Two ball bearings carry the swivelling handle post of a pallet truck. Something must hold their inner rings apart while a nut clamps the stack.

Datum: the post's axis and the lower face of the bearing column.
- Post: 25 mm diameter, plain between the bearings.
- Bearings: 6005, 25 × 47 × 12. The lower fills 0 to 12, the upper 51 to 63. Their inner rings are 32 across at the face.
- Column: bored 42 between the bearings, and it stands still while the post turns.
- Nut clamp: up to 10 kN along the axis.

It's greased for life, and 200 are needed each year.

The gap between the inner rings is 39 mm, so that is the length. The outside is the real choice. It must press on the inner rings only, which are 32 across, so I stop at 31. That also leaves 5.5 mm to the column's bore, which doesn't turn.

The bore is 25.1, so it slides over the post without steering it. The wall is then just under 3 mm. Corners are chamfered 0.4, and the end faces that remain are about 190 mm². The nut's 10 kN gives some 53 MPa there, low for any steel.

So the steel is picked for the lathe: free-cutting 11SMnPb30, turned from bar with both ends faced, and zinc plated. Cut tube would save little and would still need both ends faced square, since a skewed end would tilt the bearing rings.

CAD program (CadQuery, mm):

```python
"""Post sleeve."""

import cadquery as cq

COLUMN_L = 63


def turned(profile):
    """Revolves (radius, z) points about z."""
    return cq.Workplane("XZ").polyline(profile).close().revolve(360, (0, 0, 0), (0, 1, 0))


def sleeve(bore, d, z0, z1, lead=0.4):
    r, s = bore / 2, d / 2
    return turned([(r + lead, z0), (s - lead, z0), (s, z0 + lead), (s, z1 - lead), (s - lead, z1), (r + lead, z1), (r, z1 - lead), (r, z0 + lead)])


POST_D = 25
POST_BEARING = 12

result = sleeve(POST_D + 0.1, 31, POST_BEARING, COLUMN_L - POST_BEARING)
```
